- Fixed internal gear shared by both planetary stages of a robot arm joint.
- It sits in an aluminium housing bored 36.97 mm. Datum: the rear face of the output bearing's outer ring, rearward positive. The motor housing begins at 12.2 mm.
- The planets have 21 teeth, module 0.6, 20 degrees, shifted inward by 0.3 module, on centres 9.9 mm from the axis. Their roots are 10.74 mm across. The suns have 12 teeth.
- One set of planets runs from 2.5 to 6 mm, the other from 8.4 to 11.9 mm; they are put in from the rear.
- A snap ring 32.5 mm across turns with the output, from 0 to 1 mm.
- Two round 3 mm keys stand in the housing, opposite each other, 19.2 mm from the axis, from 5 mm rearward.
- Reaction torque: 7.7 Nm peak. 1,000 a year.

Both stages have the same teeth, so one row of 12 + 2 x 21 = 54 serves them and one broach cuts it.

Between the tooth gaps and the outside there is only about 1.7 mm of steel. Quenched, such a ring would go out of round. It is turned from 42CrMo4 tube that is bought tempered, then broached and ground outside, with no later heat treatment.

The outside is 37.03 mm, a 0.06 mm press in the housing. Two grooves, 0.8 mm deep, take the keys; even without the press, each key carries only 7.7 / (2 x 0.0192) = 200 N. The keys also set the ring's angle as it goes in.

The tooth tips are cut short, to half a module, and so stay 0.45 mm from the planets' roots. The first 2.2 mm is opened to 33.9 mm to clear the snap ring. A chamfer at the rear leads the planets in.

The model, in CadQuery:

```python
"""Arm ring gear. z = 0 is the face of the joint's output flange, 7 mm in front of the output bearing's rear face, and rearward is -z: the ring lies from z = -7 to -19.2."""

import math
import cadquery as cq

length = 47
bearing, race, planet, face = (30, 37, 4), 32.7, 21, 3.5      # output bearing; teeth of a planet, width of the second stage
carrier, key_radius = 2, 19.2                                 # first carrier's thickness; place of the ring gear's keys
PROUD = 1.5
LIP = 1.5
FIT = 0.03
PRESS = 0.03
RING_PRESS = 0.06
MODULE, SUN, SHIFT, PRESSURE_ANGLE = 0.6, 12, 0.3, 20      # two planetary stages of the same ratio in one ring gear
BACKLASH = 0.025      # off each gear's teeth: a mesh has 0.05, and runs free with its centres 0.06 out
RING_ADDENDUM, RING_ALLOWANCE = 0.5, 0.01      # addendum, in modules: its tips stay clear of the planets' roots; allowance, in mm: its gaps are cut wider by what the press takes back
FIRST_FACE = 3.5
TOOTH_LEAD = 0.5
RING_KEY = (3, 10)
WASHER = 0.2
END_FLOAT = 0.1

bearing_end = PROUD + LIP + bearing[2]
teeth = SUN + 2 * planet
flange_end = bearing_end + 2.2
bore = bearing[1] - PRESS                       # of the gear housing: N7 for the bearing
carrier_at = flange_end + face + 2 * (WASHER + END_FLOAT)
ring_end = carrier_at + carrier + FIRST_FACE + WASHER + 2 * END_FLOAT


def key_places():
    """Two round keys lie in corners of the housing. They go in first and clock the ring gear as it is pressed."""
    return [(s * key_radius / math.sqrt(2), s * key_radius / math.sqrt(2)) for s in (-1, 1)]


def flank_angle(teeth, shift, r, thinner):
    """Half the angle that a tooth covers at radius r."""
    pressure, pitch = math.radians(PRESSURE_ANGLE), MODULE * teeth / 2
    there = math.acos(min(pitch * math.cos(pressure) / r, 1))
    return (MODULE * (math.pi / 2 + 2 * shift * math.tan(pressure)) - thinner) / (2 * pitch) + math.tan(pressure) - pressure - math.tan(there) + there


def tooth_flanks(teeth, shift, steps):
    """Points on each involute, all round from the first tooth on +x: the room inside a ring gear, whose gaps are these teeth."""
    pitch, base = MODULE * (teeth / 2 + shift), MODULE * teeth / 2 * math.cos(math.radians(PRESSURE_ANGLE))
    low, high, thinner = pitch - RING_ADDENDUM * MODULE, pitch + 1.25 * MODULE, -BACKLASH - RING_ALLOWANCE
    start, end = (math.sqrt(r * r - base * base) for r in (low, high))
    radii = [math.hypot(base, start + (end - start) * k / steps) for k in range(steps + 1)]
    return [[(r * math.cos(a), r * math.sin(a)) for r in radii[::-side] for a in [2 * math.pi * k / teeth + side * flank_angle(teeth, shift, r, thinner)]]
            for k in range(teeth) for side in (-1, 1)]


def toothed(teeth, shift):
    flanks = tooth_flanks(teeth, shift, 2)
    outline = cq.Workplane("XY").moveTo(*flanks[0][0]).threePointArc(*flanks[0][1:])
    for first, middle, last in flanks[1:]:
        outline = outline.lineTo(*first).threePointArc(middle, last)
    return outline.close()


outside, inside, relief, front = (bore + RING_PRESS) / 2, MODULE * (teeth / 2 - SHIFT - RING_ADDENDUM), race / 2 + 0.6, -bearing_end
profile = [
    (relief, front), (outside - 0.3, front), (outside, front - 0.3), (outside, -ring_end),
    (inside - 0.1, -ring_end), (inside - 0.1, -flange_end), (relief, -flange_end),
]

lead = cq.Solid.makeCone(inside + TOOTH_LEAD, inside - TOOTH_LEAD, 2 * TOOTH_LEAD, cq.Vector(0, 0, -ring_end), cq.Vector(0, 0, 1))
keys = cq.Workplane("XY").pushPoints(key_places()).circle((RING_KEY[0] + FIT) / 2).extrude(-length)

result = (
    cq.Workplane("XZ")
    .polyline(profile).close()
    .revolve(360, (0, 0, 0), (0, 1, 0))
    .cut(cq.Workplane(obj=lead))
    .cut(toothed(teeth, -SHIFT).extrude(-length))
    .cut(keys)
)
```
